Fitters must be able to read the wiring code beside the wire slots of a network jack. One label goes on each side, 4,000,000 a year in all.

The place for it is a plain upright side, 18 mm long and 6.6 mm high. The lower edge of this area is where the side begins to flare outward; the upper edge is the seam under the roof. Within it the surface is mostly plastic. The edge of a circuit board runs along the top 1 mm, set back by up to 0.2, and a joint to the rear cover crosses the last 2 mm. Fingers rub over it during fitting; after that it sits indoors at -10 to 60 °C.

The label has to carry print, lie flat across a small joint and cost next to nothing. Self-adhesive PET film, 0.1 thick, does that: it doesn't tear or swell like paper, and it is stiff enough to bridge the narrow joint to the rear cover. It can't bridge the set-back board edge, because a label that reached over it would end there, so it stops below the board.

I make it 16 x 5, nearly all the plastic below the board, to give the print the most room. That plastic is 6.6 - 1 = 5.6 high. The label is stuck on midway up it, which leaves 0.3 to the flare, where it would lift, and 0.3 to the board. A height of 6.4 would fill nearly the whole flat, but it puts the label's top 1 mm over the set-back board edge, with nothing above to stick to, and a rubbing finger peels it up there.

The corners have a radius of 1. A square corner is the first thing a rubbing finger peels up, and a round one also strips cleanly from the roll. It is cut with a steel-rule die. Both sides take the same blank. How well it holds over the joint to the rear cover is to be tested.

The part in CadQuery (millimetres):

```python
"""Label."""

import cadquery as cq

LABEL_L, LABEL_H, LABEL_T, LABEL_R = 16, 5, 0.1, 1  # the height keeps it on the plastic below the board

result = (
    cq.Workplane("XY")
    .rect(LABEL_L, LABEL_H)
    .extrude(LABEL_T)
    .edges("|Z")
    .fillet(LABEL_R)
)
```
